The motors and electronics of a pool robot sit in a plastic tub with a screwed cover. This gasket keeps the joint dry 2 m under water.

The tub's rim, at z = 101 mm, has a groove 4 mm wide and 2.25 mm deep, and the cover closes flat on the rim. The groove's centreline runs 4.7 mm outside a six-sided outline with corners at x/y -74.5/44, 58/44, 58/97, 38/125.5, -38/125.5 and -74.5/97 mm. Its corners have a radius of 9.7 mm.

Ten screws outside the groove pull the cover down until it meets the rim. Both parts are moulded plastic, so closing force should stay low. Expect chlorinated or salt water, and years under compression. One per robot, 40,000 a year.

The rim sets the squeeze, so the cord's thickness is the real choice. A round section of 3 mm in a groove 2.25 mm deep is squeezed by 0.75 mm, a quarter. It fills 7.1 of the groove's 9 mm², which leaves room for the rubber to spread sideways. A round cord also touches along narrow bands, so the plastic flange needs less force than under a flat gasket.

Cord cut from a roll would need a glued joint, the likeliest place to leak. I mould the gasket as an endless loop instead, about 420 mm long and already in the groove's shape, so it lies in place while the cover is lowered. The mould parts at half height, which puts the flash at the sides, away from the sealing bands above and below. EPDM resists chlorine and salt water.

The part in build123d (millimetres):

```python
"""Block gasket."""

from build123d import *

BLOCK = [(-74.5, 44), (58, 44), (58, 97), (38, 125.5), (-38, 125.5), (-74.5, 97)]  # inside
BLOCK_RIM = 101
GASKET, GASKET_AT, GROOVE = 3, 4.7, (4, 2.25)  # a round cord, squeezed by a quarter when the cover bears on the rim


def grown(points, by):
    """An anticlockwise outline with each side moved outward."""
    out, spots = [], [complex(*p) for p in points]
    for a, b, c in zip([spots[-1], *spots], spots, [*spots[1:], spots[0]]):
        u, v = (b - a) / abs(b - a), (c - b) / abs(c - b)
        way = (u + v) / (1 + (u * v.conjugate()).real)
        out.append((b.real + by * way.imag, b.imag - by * way.real))
    return out


def outline(points, radius=0, grow=0, least=0.4):
    """A face within the points, grown all round, with round corners that keep the least radius."""
    with BuildSketch() as sketch:
        Polygon(*grown(points, grow), align=None)
        if radius:
            for k, (a, b, c) in enumerate(zip([points[-1], *points], points, [*points[1:], points[0]])):
                convex = (Vector(b) - Vector(a)).cross(Vector(c) - Vector(b)).Z > 0
                fillet(sketch.vertices().sort_by_distance((*grown(points, grow)[k], 0))[0], max(radius + (grow if convex else -grow), least))
    return sketch.face()


path = (Pos(0, 0, BLOCK_RIM - GROOVE[1] + GASKET / 2) * outline(BLOCK, 5, GASKET_AT)).outer_wire()
with BuildPart() as gasket:
    with BuildSketch(Plane(path @ 0, z_dir=path % 0)):
        Circle(GASKET / 2)
    sweep(path=path)

result = gasket.part
```
